Each tine of a scrap and stone grapple ends in a digging point, which takes the first blow and most of the wear. Design that point.
- It covers the outer face of the shell's last facet: flat, 4 mm thick, 61 mm long, and tapering from 134 mm to 12 mm wide. The point must reach past the shell's end so that the shell doesn't wear first.
- Two ribs, 5 mm thick and 124 mm apart inside, end squarely 62 mm above the shell's end. They stand 19 mm off the shell and should bear on this part.
- A stalled tine puts up to 6.9 kN on the point, square to the face.
- It has to enter packed branches and gravel, and be replaceable by a welder.
- 400 a year, with no money for forging dies.

Wear decides the material: plate of 450 HB, laser cut, which needs no dies. It is preheated for welding.

The part is a flat triangle 66 mm high, 132 mm wide at the top and 10 mm at the point. It reaches 4 mm past the shell's end. Its top edge butts under both ribs, so that they take thrust directly, and gives one straight seam right across.

At 10 mm thick, 6.9 kN on the point bends the top section at 6,900 × 66 / (132 × 10² / 6) = 207 MPa, and slightly more with the edges bevelled, even without help from the shell. Further down the lever and the bevelled section shrink together, so the stress stays near 217 MPa; only in the last few millimetres does it rise, to about 255 MPa. Plate of 450 HB yields at over 1,000 MPa.

Both sloping edges are bevelled at 55 degrees, to enter the pile. They keep a 2 mm land, since a knife edge in hard plate would chip on stones. At the top, 2 mm of each side stays upright as a shoulder.

CAD program (CadQuery, mm):

```python
"""Tip. Lapped on the shell's point, butted under both ribs and welded right across; its two digging edges are bevelled.
Y = 0 is the tip's lower end, 4 below the shell's end; the face at Z = 0 lies on the shell."""

from math import atan2, degrees
import cadquery as cq

def bearing(a, b):
    return degrees(atan2(b[1] - a[1], b[0] - a[0]))


RIB_END = (544, 66)
TIP_T, TIP_HEIGHT, TIP_HALF, TIP_POINT, TIP_SHOULDER = 10, RIB_END[1], 66, 5, 2
TIP_LAND, TIP_BEVEL = 2, 55
TIP_EDGES = [((TIP_POINT, 0), (TIP_HALF, TIP_HEIGHT - TIP_SHOULDER)), ((-TIP_HALF, TIP_HEIGHT - TIP_SHOULDER), (-TIP_POINT, 0))]

plate = (
    cq.Workplane("XY")
    .polyline([*TIP_EDGES[0], (TIP_HALF, TIP_HEIGHT), (-TIP_HALF, TIP_HEIGHT), *TIP_EDGES[1]])
    .close()
    .extrude(TIP_T)
)
for start, end in TIP_EDGES:
    bevel = (
        cq.Workplane("XY", origin=(*start, TIP_LAND))
        .transformed(rotate=(0, 0, bearing(start, end)))
        .transformed(rotate=(TIP_BEVEL, 0, 0))
        .rect(4 * TIP_HALF, 4 * TIP_HALF)
        .extrude(2 * TIP_HALF)
    )
    plate = plate.cut(bevel)

result = plate
```
